A belt-driven mirror shell turns endlessly at up to 30 degrees a second, and its controller needs one mark a turn to count from. Please design the piece that trips the switch.

It is clamped between the belt pulley's upper face and the hub's lower face, which stand 1 mm apart. The pulley's 37 mm spigot passes through it. So do four M4 screws on a 46 mm circle, at 45 degrees to the mark.

The slotted optical switch is fixed. Its slot is 5 mm high, centred on the 1 mm gap, and runs from 40 to 49 mm from the shell's axis. Only the mark may enter it.

The pulley has no flange of its own. The belt's back runs at a radius of 34.8 mm, and the belt must not climb off upward. Dry, under a cover. We need 600 a year.

A flat 1 mm disc fills the gap and needs no bend, so it is laser cut from stainless 304 and tumbled. It needs no coating, which would add to the clamped thickness.

The disc is 74 mm across. It overhangs the belt's back by 2.2 mm, so it also serves as the pulley's upper flange, and it stays 3 mm clear of the switch's nose.

One tab, 6 mm wide, reaches out to 46 mm. That puts it 6 mm into the slot and 3 mm short of its root, with 2 mm free above and below. At 30 degrees a second the tab takes about a quarter of a second to pass, which is ample for the controller.

The bore is 37.3, so the spigot centres the disc. The four holes are 4.5 for M4.

The model, in CadQuery:

```python
"""Home flag."""

import cadquery as cq

BEARING_OD = 37
HUB_PCD = 46
FLAG_T, FLAG_D, FLAG_REACH, FLAG_W = 1, 74, 46, 6
CLEAR = {3: 3.4, 4: 4.5, 5: 5.5, 6: 6.6, 8: 9}  # ISO 273 holes

flag = (
    cq.Workplane("XY")
    .circle(FLAG_D / 2)
    .extrude(FLAG_T)
    .union(cq.Workplane("XY").box(FLAG_REACH, FLAG_W, FLAG_T, centered=(False, True, False)))
    .cut(cq.Workplane("XY").circle(BEARING_OD / 2 + 0.15).extrude(FLAG_T))
    .cut(
        cq.Workplane("XY")
        .polarArray(HUB_PCD / 2, 45, 360, 4)
        .circle(CLEAR[4] / 2)
        .extrude(FLAG_T)
    )
)

result = flag
```
